Base of a cleanroom SCARA robot, 400 a year, housing its shoulder drive. From the shoulder axis at the floor, in (x, y), it meets four M8 floor bolts at (−47, ±75) and (103, ±75) and 6 mm dowels at (−47, ±55); at z 164 the drive's flange (108 spigot 3 deep, eight M5 on 121, motor hanging to z 43), a sealed cable plate (x 69 to 136, y ±59, M4 at (98, ±53) and (127, ±53)) and 12 m6 stop pins at (80, ±44), pressed down to z 139; at x 138 a sealed socket panel (110 x 130, centred at z 84, M4 at y ±49, z 26, 84 and 142); inside, a battery board (M3 at (87, ±22) and (114, ±22)) and M4 earth points at (36, ±22). Loads are 190 N m tilt, 178 N m about the axis and 2 kN per pin.

The part is a closed box with openings on two sides, carrying tilt into four bolts. Sand casting in A356 suits 400 a year, and milling is limited to floor, top, rear and a few small seats.

- It is cast on its side round one core, so the foot's top falls 1° to each side. The drive's bore and the two windows open the core's room.
- Walls are 6 mm and the floor 9. The top is 16 mm thick, which holds the flange's M5 threads 9.5 mm deep. The rear wall is 12 mm for the panel's M4.
- Under each stop pin a boss reaches down to z 132, so the pin sits 25 mm deep. A 4 mm vent lets air out as it is pressed in.
- Both windows have a rebate 1 mm deep and 3.5 mm wide. The plates bear on metal round it, so a gasket in it is squeezed by a fixed amount.
- The foot is 13 mm thick at its middle, spot-faced to 10 under the bolt heads. The earth points have milled seats to be left free of paint.

The part in CadQuery (millimetres):

```python
"""Base."""

from math import cos, radians, sin, tan
import cadquery as cq

UP = (0, 0, 1)
DOWN = (0, 0, -1)
BACK = (-1, 0, 0)
PITCH = {3: 0.5, 4: 0.7, 5: 0.8, 6: 1.0, 8: 1.25, 10: 1.5}  # ISO metric coarse
DRILL_POINT = 0.3  # height of a 118 degree point, in diameters
LEAD_IN = 0.5


class Holes:
    """Like holes: tap, drill, ream, flat (a counterbore) or sink (90 degrees), from their mouths along way."""

    def __init__(self, kind, d, spots, depth, way=DOWN, through=False):
        self.kind = kind
        self.d = d
        self.spots = spots
        self.depth = depth
        self.way = way
        self.through = through


def polar(r, angle, z=0):
    return (r * cos(radians(angle)), r * sin(radians(angle)), z)


def bolt_circle(pcd, count, z, start=0, x=0):
    return [(x + a, b, z) for a, b, _ in (polar(pcd / 2, start + k * 360 / count) for k in range(count))]


def both_sides(spots, z):
    return [(x, side * y, z) for x, y in spots for side in (1, -1)]


CAST_DRAFT = 1.5
CAST_FILLET = 3
POST_PIN = 12
POST_GRIP = 0.03
POST_VENT = 4
CUSHION_TOP = 1
J1_POST_L = 40
J1_POST_H = 12
GASKET = 1
REBATE = 3.5
BASE_H, BASE_R, NOSE_X, BASE_REAR, BASE_WALL, BASE_CORNER = 164, 63, 3, 138, 6, 5
COLLAR_R, COLLAR_Z, COLLAR_BLEND = 66, 148, 9
FOOT_FRONT, FOOT_REAR, FOOT_HALF, FOOT_T, FOOT_CORNER = -61, 140, 85, 13, 12
FOOT_DRAFT = 1  # the foot's top falls to each side
BOLT_X, BOLT_SQUARE, SPOT_Z = -47, 150, 10
FLOOR_T, CEILING_Z, REAR_WALL, BASE_BORE = 9, 148, 12, 108
TOP_WINDOW = (105, 52, 60)  # middle, length, width
REAR_WINDOW = (84, 82, 108)  # middle, width, height
REAR_PAD, PAD_RISE, WINDOW_CORNER = (114, 134), 0.5, 9
POST_SPOT = (80, 44)
POST_BOSS, POST_BOSS_Z = 26, 132  # under the ceiling
TOP_PLATE_T = 4
FLOOR_HOLES = Holes("drill", 9, both_sides([(BOLT_X, BOLT_SQUARE / 2), (BOLT_X + BOLT_SQUARE, BOLT_SQUARE / 2)], 0), FOOT_T, UP, True)  # for M8
FLOOR_SPOTS = Holes("flat", 18, [(x, y, FOOT_T) for x, y, _ in FLOOR_HOLES.spots], FOOT_T - SPOT_Z)
DOWEL_HOLES = Holes("ream", 6, both_sides([(BOLT_X, 55)], 0), FOOT_T, UP, True)
RING_TAPS = Holes("tap", 5, bolt_circle(121, 8, BASE_H, 22.5), 9.5)
TOP_TAPS = Holes("tap", 4, both_sides([(98, 53), (127, 53)], BASE_H), 8)
POST_SEATS = Holes("ream", POST_PIN - POST_GRIP, both_sides([POST_SPOT], BASE_H), J1_POST_L + CUSHION_TOP - J1_POST_H - TOP_PLATE_T)
POST_VENTS = Holes("drill", POST_VENT, POST_SEATS.spots, BASE_H - POST_BOSS_Z, DOWN, True)
REAR_TAPS = Holes("tap", 4, [(BASE_REAR, y, REAR_WINDOW[0] + z) for y in (-49, 49) for z in (-58, 0, 58)], 7.5, BACK)
BOARD_TAPS = Holes("tap", 3, both_sides([(87, 22), (114, 22)], 0), FLOOR_T, UP, True)
BASE_EARTH_TAPS = Holes("tap", 4, both_sides([(36, 22)], 0), FLOOR_T, UP, True)
EARTH_SPOTS = Holes("flat", 22, [(x, y, FLOOR_T) for x, y, _ in BASE_EARTH_TAPS.spots], 2)  # left bare of paint


def turned(section):
    """A half section (r, z) revolved about Z."""
    return cq.Workplane("XZ").polyline(section).close().revolve(360, (0, 0, 0), (0, 1, 0))


def rounded(length, width, corner):
    return cq.Sketch().rect(length, width).vertices().fillet(corner)


def seat(d, z, depth):
    """A bore with a lead-in, from its mouth at z."""
    return turned([(0, z), (d / 2 + LEAD_IN, z), (d / 2, z - LEAD_IN), (d / 2, z - depth), (0, z - depth)])


def drilled_size(holes):
    """The drill that goes before a tap or a reamer."""
    return round(holes.d - (PITCH[holes.d] if holes.kind == "tap" else 0.2 * (holes.kind == "ream")) + 1e-6, 1)


def drilled_depth(holes):
    if holes.through or holes.kind not in ("tap", "ream"):
        return holes.depth
    return holes.depth + (2 * PITCH[holes.d] if holes.kind == "tap" else 1)


def cutters(*groups):
    """What drills, taps and counterbores take away."""
    solids = []
    for holes in groups:
        r, depth = holes.d / 2, holes.depth
        if holes.kind == "sink":
            tip = [(0, r)]
        elif holes.through or holes.kind == "flat":
            tip = [(r, depth), (0, depth)]
        else:
            core = drilled_size(holes) / 2
            tip = [(r, depth), (core, depth), (core, drilled_depth(holes)), (0, drilled_depth(holes) + 2 * core * DRILL_POINT)]
        tool = turned([(0, 0), (r, 0), *tip]).val()
        solids += [tool.moved(cq.Location(cq.Plane(origin=spot, normal=holes.way))) for spot in holes.spots]
    return cq.Compound.makeCompound(solids)


def drafted_pad(x, y, length, width, z0, z1, corner=2):
    """A cast rib or pad of that size at its free end z1, below z0."""
    grow = 2 * abs(z1 - z0) * tan(radians(CAST_DRAFT))
    return (
        cq.Workplane(cq.Plane(origin=(x, y, z0), xDir=(1, 0, 0), normal=DOWN))
        .placeSketch(rounded(length + grow, width + grow, corner + grow / 2))
        .extrude(z0 - z1, taper=CAST_DRAFT)
    )


def base_block(inset, rear, z, height, draft=0):
    half = BASE_R - inset
    corner = rear - half * tan(radians(draft))
    plan = cq.Workplane("XY", origin=(0, 0, z)).moveTo(NOSE_X, -half).lineTo(corner, -half)
    if draft:
        plan = plan.lineTo(rear, 0)
    return (
        plan.lineTo(corner, half)
        .lineTo(NOSE_X, half)
        .threePointArc((NOSE_X - half, 0), (NOSE_X, -half))
        .close()
        .extrude(height)
        .edges("|Z")
        .filter(lambda e: e.Center().x > NOSE_X + 1 and abs(e.Center().y) > 1)
        .fillet(CAST_FILLET if inset else BASE_CORNER)
    )


def top_window(depth, grow=0):
    return (
        cq.Workplane("XY", origin=(TOP_WINDOW[0], 0, BASE_H))
        .placeSketch(rounded(TOP_WINDOW[1] + 2 * grow, TOP_WINDOW[2] + 2 * grow, WINDOW_CORNER + grow))
        .extrude(-depth)
    )


def rear_window(depth, grow=0):
    return (
        cq.Workplane("YZ", origin=(BASE_REAR, 0, REAR_WINDOW[0]))
        .placeSketch(rounded(REAR_WINDOW[1] + 2 * grow, REAR_WINDOW[2] + 2 * grow, WINDOW_CORNER + grow))
        .extrude(-depth)
    )


def base_outside():
    """The solid body on its foot."""
    wide = FOOT_HALF + 10
    fall = FOOT_T - wide * tan(radians(FOOT_DRAFT))
    body = (
        cq.Workplane("YZ", origin=(FOOT_FRONT - 10, 0, 0))
        .polyline([(-wide, 0), (wide, 0), (wide, fall), (0, FOOT_T), (-wide, fall)])
        .close()
        .extrude(FOOT_REAR - FOOT_FRONT + 25)
        .union(base_block(0, BASE_REAR - PAD_RISE, 0, BASE_H, FOOT_DRAFT))
        .edges(cq.selectors.BoxSelector((FOOT_FRONT, -FOOT_HALF, fall), (FOOT_REAR, FOOT_HALF, FOOT_T + 1)))
        .fillet(3)
    )
    y, z = REAR_PAD[0] / 2, REAR_PAD[1] / 2
    side = z - y * tan(radians(FOOT_DRAFT))
    pad = (
        cq.Workplane("YZ", origin=(BASE_REAR, 0, REAR_WINDOW[0]))
        .polyline([(0, -z), (y, -side), (y, side), (0, z), (-y, side), (-y, -side)])
        .close()
        .extrude(-REAR_WALL)
    )
    foot = (
        cq.Workplane("XY", origin=((FOOT_FRONT + FOOT_REAR) / 2, 0, 0))
        .placeSketch(rounded(FOOT_REAR - FOOT_FRONT, 2 * FOOT_HALF, FOOT_CORNER))
        .extrude(BASE_H)
    )
    collar = turned([(0, COLLAR_Z - COLLAR_BLEND), (BASE_R - NOSE_X - 1, COLLAR_Z - COLLAR_BLEND), (COLLAR_R, COLLAR_Z), (COLLAR_R, BASE_H), (0, BASE_H)])
    return body.union(pad).intersect(foot).union(collar)


def meets_room(edge):
    """Whether the edge is where a post boss meets the ceiling or the side wall."""
    c = edge.Center()
    return (
        abs(c.x - POST_SPOT[0]) < POST_BOSS / 2 + 2
        and c.z > POST_BOSS_Z - 1
        and (c.z > CEILING_Z - 4 or abs(c.y) > BASE_R - BASE_WALL - 1)
    )


def base_room():
    room = base_block(BASE_WALL, BASE_REAR - REAR_WALL, FLOOR_T, CEILING_Z - FLOOR_T).faces("<Z or >Z").edges().fillet(2.9)
    for (x, y, _), side in zip(POST_SEATS.spots, (1, -1)):
        room = room.cut(drafted_pad(x, y + side * POST_BOSS / 2, POST_BOSS, 2 * POST_BOSS, CEILING_Z + 1, POST_BOSS_Z, 12))
    return room.edges().filter(meets_room).fillet(2)


base = (
    base_outside()
    .cut(base_room())
    .cut(seat(BASE_BORE, BASE_H, BASE_H - CEILING_Z + 3))
    .cut(top_window(BASE_H - CEILING_Z + 3))
    .cut(rear_window(REAR_WALL))
    .cut(top_window(GASKET, REBATE))
    .cut(rear_window(GASKET, REBATE))
    .cut(cutters(FLOOR_SPOTS, EARTH_SPOTS, POST_SEATS))
)
for spot in POST_SEATS.spots:
    base = base.cut(seat(POST_SEATS.d, 0, 2 * LEAD_IN).translate(spot))
base = base.cut(cutters(FLOOR_HOLES, DOWEL_HOLES, RING_TAPS, TOP_TAPS, POST_VENTS, REAR_TAPS, BOARD_TAPS, BASE_EARTH_TAPS))

result = base
```
